Inside a small hand-tightened chuck, one ring has to turn the key's motion into jaw travel. Design that ring. Heights are from the chuck's back.

It runs on a 29.94 mm hub, in a pocket of 54.5 mm whose ceiling is at 37.3 mm. A sleeve, 30 to 35 mm across, supports it from below at 28.9 mm. Three straight bevel pinions drive it from below: 9 teeth, 7 mm long, module 1.8, 32° pressure angle, addendum 0.85 and dedendum 1.05 modules, axes radial at 20.5 mm. Three jaws slide above it. Their curved teeth are 5 mm apart, 2.5 mm thick, and reach from 37.5 down to 34.5 mm.

One turn of the key should move the jaws 1.5 mm, and clockwise should close them. The grip must stay when the key is taken out. Usual key torque is 15 N m, 40 N m at worst, and each jaw pushes back with about 4 kN in normal use. Everything is greased. Quantity: 1,500 a year.

With jaw teeth 5 mm apart, the spiral has a 5 mm pitch, so 1.5 mm of travel needs 0.3 of a turn. Against 9 pinion teeth that makes 30 teeth on the ring's back.

The spiral's ridge is 2.3 mm wide and 3 mm high, which leaves 2.7 mm for a 2.5 mm jaw tooth. At its inner end it climbs at about 3°. Greased steel with friction of 0.1 holds up to 5.7°, so the jaws can't drive it back. The ridge runs for 2.2 turns and ends where the rim begins to thin it. It is built from 60° arcs, which any CNC mill can follow.

The blank is a turned ring, 54.2 mm outside and 30 mm inside, with the bevel teeth and spiral milled. At the rim about 3.5 mm of solid metal lies between the tooth roots and the spiral's floor. Both sides rub under load, so the steel is 16MnCr5, case hardened and ground, with a tough core under the teeth.

The part in FreeCAD (millimetres):

```python
"""Scroll. At its height in the body; the spiral grows anticlockwise, so a key turned clockwise closes the jaws."""

import FreeCAD as App
import Part
from FreeCAD import Vector
from math import atan, cos, hypot, pi, radians, sin, tan

EDGE = 0.5  # chamfer of edges and lead-ins
BREAK = 0.3  # small chamfer
HUB_D = 30
PINION_Z = 20.5
SLEEVE_D = 35
SCROLL_D, SCROLL_FACE, SCROLL_LAND = 54.2, 37.2, 29
SPIRAL_PITCH, SPIRAL_START, SPIRAL_ARCS, RIDGE_W, RIDGE_H = 5, 14.5, (1, 14), 2.3, 3  # arcs of 60 degrees; the bore thins the first, and the ridge ends where the rim begins to thin it
MODULE, SCROLL_TEETH, PINION_TEETH, FACE_W = 1.8, 30, 9, 7  # straight bevel gears
PRESSURE_ANGLE = 32
ADDENDUM = 0.85
BACKLASH = 0.2
ROOT_R = 0.5
CONE_ANGLE = atan(PINION_TEETH / SCROLL_TEETH)
CONE_L = MODULE * hypot(SCROLL_TEETH, PINION_TEETH) / 2


def polar(radius, angle):
    """A point in the plane, the angle in degrees."""
    return Vector(radius * cos(radians(angle)), radius * sin(radians(angle)), 0)


def turned(*outline):
    """A solid of revolution about Z from (radius, z) corners."""
    points = [Vector(r, 0, z) for r, z in outline]
    face = Part.Face(Part.makePolygon(points + points[:1]))
    return face.revolve(Vector(0, 0, 0), Vector(0, 0, 1), 360)


def spiral(k, out=0):
    """Arc k of the ridge's middle line, moved outward by out: its centre, a corner of a hexagon, and its radius."""
    return polar(SPIRAL_PITCH / 6, 60 * k + 120), SPIRAL_START + SPIRAL_PITCH * (k + 0.5) / 6 + out


def spiral_point(k, out=0):
    """Where arc k begins."""
    centre, radius = spiral(k, out)
    return centre + polar(radius, 60 * k)


def ridge_outline():
    sides = []
    for out in (-RIDGE_W / 2, RIDGE_W / 2):
        arcs = []
        for k in range(*SPIRAL_ARCS):
            centre, radius = spiral(k, out)
            points = [centre + polar(radius, 60 * k + angle) for angle in (0, 30, 60)]
            arcs.append(Part.Arc(*points).toShape())
        sides.append(arcs)
    start, end = [Part.makeLine(spiral_point(k, -RIDGE_W / 2), spiral_point(k, RIDGE_W / 2)) for k in SPIRAL_ARCS]
    inner, outer = sides
    return Part.Face(Part.Wire(inner + [end] + outer[::-1] + [start]))


def on_cone(along, out):
    """A point of the mesh, along the pitch line from the apex and out modules toward the scroll: from the chuck's axis, from the pinion's."""
    rise = out * MODULE * along / CONE_L
    return along * cos(CONE_ANGLE) - rise * sin(CONE_ANGLE), along * sin(CONE_ANGLE) + rise * cos(CONE_ANGLE)


VEE_SLOPE = CONE_ANGLE + atan((pi * MODULE / 4 + BACKLASH / 4) / tan(radians(PRESSURE_ANGLE)) / CONE_L)  # where a gap's flanks would meet


def scroll_outline():
    """The turned blank, as (radius, z)."""
    toe, heel = on_cone(CONE_L - FACE_W, -ADDENDUM), on_cone(CONE_L, -ADDENDUM)
    rise = (SCROLL_D / 2 - BREAK) * heel[1] / heel[0]
    return [(HUB_D / 2, SCROLL_FACE), (HUB_D / 2, SCROLL_LAND), (toe[0] - 1, SCROLL_LAND), (toe[0], PINION_Z + toe[1]),
            (SCROLL_D / 2 - BREAK, PINION_Z + rise), (SCROLL_D / 2, PINION_Z + rise + EDGE), (SCROLL_D / 2, SCROLL_FACE)]


flank = radians(PRESSURE_ANGLE)
root = Vector(cos(VEE_SLOPE), 0, sin(VEE_SLOPE))  # direction of a gap's root


def vee_point(x, y):
    """A point of the gap's profile, y from where the flanks would meet toward the opening."""
    return Vector(0, 0, PINION_Z) + root * (SLEEVE_D / 2) + Vector(y * sin(VEE_SLOPE), -x, -y * cos(VEE_SLOPE))


left = vee_point(-FACE_W * tan(flank), FACE_W)
right = vee_point(FACE_W * tan(flank), FACE_W)
round_x, round_y = ROOT_R * cos(flank), ROOT_R * cos(flank) / tan(flank)  # where the root's round meets a flank
round_left, round_right = vee_point(-round_x, round_y), vee_point(round_x, round_y)
vee = Part.Wire([
    Part.makeLine(left, round_left),
    Part.Arc(round_left, vee_point(0, ROOT_R / sin(flank) - ROOT_R), round_right).toShape(),
    Part.makeLine(round_right, right),
    Part.makeLine(right, left),
])
gap = Part.Face(vee).extrude(root * (2 * FACE_W))

scroll = turned(*scroll_outline())
ridge = ridge_outline().extrude(Vector(0, 0, RIDGE_H))
groove = Part.makeCylinder(SCROLL_D, RIDGE_H).cut(ridge)
scroll = scroll.cut(groove.translated(Vector(0, 0, SCROLL_FACE - RIDGE_H)))
gaps = [gap.rotated(Vector(0, 0, 0), Vector(0, 0, 1), 360 / SCROLL_TEETH * i) for i in range(SCROLL_TEETH)]
scroll = scroll.cut(gaps)

result = scroll
Part.show(result)
```
